- Holds the two clamp blocks of a drone's fixed main leg between two ribs.
- Datum: middle of the inboard rib; z = 0 at the lower bolts' mean height.
- Ribs: 3 mm aluminium, at x = 0 and 145.
- Blocks lie against the rear face. The leg leans 3 degrees.
- Lower M8 bolts: (52.0, -1.7) and (115.9, 1.7). Upper: (45.5, 123.2) and (109.4, 126.5).
- A locking screw's head, 13 mm across and 5.5 mm high, projects forward from the upper block at (77.4, 124.8).
- Hard landing: lower block pulls aft with 17 kN; upper pushes forward with 14.7 kN.
- Skins leave room from z = -24 to 147.
- 12 needed a year.

Two M8 bolts pull 8.5 kN each on a strip held at both ribs. The left reaction is 7.16 kN, so the moment at the first bolt is 7.16 x 52 = 372 N m.

I use 14 mm 7075 with a 44 mm high rail at each block. Less the 9 mm hole, the rail's section modulus is 35 x 14²/6 = 1,143 mm³, and the stress 325 MPa. At 10 mm it would be about 640 MPa, above yield.

Between the rails a 92 x 70 mm window with 16 mm corners removes metal that the blocks don't need. Two 30 mm tabs a side go right through the ribs and stand 1.5 mm proud for the adhesive. A 14 mm hole lets the locking screw's head sink into the plate.

The outline is cut by water jet, because a laser leaves fine cracks in the edges of 7075, and the rails' edges carry the full bending stress; the bolt holes are drilled in a jig, because they set the leg's lean.

The model, in FreeCAD:

```python
"""Leg plate. A rail ahead of each leg block, tabbed through both leg ribs.

Drawn lying flat: x outboard, y up the aircraft, z forward from the plate's middle. The brief's datum (x = 0, z = 0) lies at x = 805, y = 904.1 here.
"""

import math
import FreeCAD as App
import Part
from FreeCAD import Vector

CLEAR = {3: 3.4, 4: 4.5, 5: 5.5, 6: 6.6, 8: 9}  # ISO 273 medium
LEG_RIBS_X = (805, 950)
LEG_RIB_T = 3
TYRE_R = 110
TYRE_W = 65
BOX_H = 230
SPLAY = 3
LEG_Y = 2080  # puts the axles behind the centre of gravity at any load
KNEE_X = 918
AXLE_AT = (180, -15)
WHEEL_X = 95
LEG_BLOCKS_Z = (555, 680)
LEG_SCREW_X = 32
LEG_PLATE_T, LEG_PLATE_Z, LEG_PLATE_RAIL, LEG_PLATE_TAB, LEG_PLATE_WINDOW = 14, (888, 1046), 44, 30, 56
sin, cos = (lambda a, f=f: f(math.radians(a)) for f in (math.sin, math.cos))


def holes(points, d):
    return [Part.makeCylinder(d / 2, LEG_PLATE_T, Vector(x, y, -LEG_PLATE_T / 2)) for x, y in points]


def patch(a0, a1, b0, b1, r=0):
    """A rectangle by its limits."""
    box = Part.makeBox(a1 - a0, b1 - b0, LEG_PLATE_T, Vector(a0, b0, -LEG_PLATE_T / 2))
    if r:
        box = box.makeFillet(r, [e for e in box.Edges if e.BoundBox.ZLength > LEG_PLATE_T / 2])
    return box


TYRE_ROUND = TYRE_W / 2
KNEE_Z = BOX_H + (TYRE_R - TYRE_ROUND) * cos(SPLAY) + TYRE_ROUND - WHEEL_X * sin(SPLAY) - AXLE_AT[1] * cos(SPLAY)
LEG = App.Placement(Vector(KNEE_X, LEG_Y, KNEE_Z), App.Rotation(Vector(0, 1, 0), -SPLAY))
LEG_BOLTS = [(x, z) for z in LEG_BLOCKS_Z for x in (-LEG_SCREW_X, LEG_SCREW_X)]
LEG_PLATE_TABS = [(z - LEG_PLATE_TAB / 2, z + LEG_PLATE_TAB / 2) for z in (LEG_PLATE_Z[0] + LEG_PLATE_RAIL / 2, LEG_PLATE_Z[1] - LEG_PLATE_RAIL / 2)]


def seen_from_aft(frame, points):
    return [(p.x, p.z) for p in (frame.multVec(Vector(*q)) for q in points)]


(low, high), middle = LEG_PLATE_Z, LEG.multVec(Vector(0, 0, sum(LEG_BLOCKS_Z) / 2)).x
plate = patch(LEG_RIBS_X[0] + LEG_RIB_T / 2, LEG_RIBS_X[1] - LEG_RIB_T / 2, low, high)
tabs = [patch(LEG_RIBS_X[0] - LEG_RIB_T, LEG_RIBS_X[1] + LEG_RIB_T, *tab) for tab in LEG_PLATE_TABS]
plate = plate.multiFuse(tabs).removeSplitter()
cuts = [patch(middle - LEG_PLATE_WINDOW, middle + LEG_PLATE_WINDOW - 20, low + LEG_PLATE_RAIL, high - LEG_PLATE_RAIL, r=16)]
cuts += holes(seen_from_aft(LEG, [(x, 0, z) for x, z in LEG_BOLTS]), CLEAR[8])
cuts += holes(seen_from_aft(LEG, [(0, 0, LEG_BLOCKS_Z[1])]), 14)
plate = plate.cut(cuts)

result = plate
Part.show(result)
```
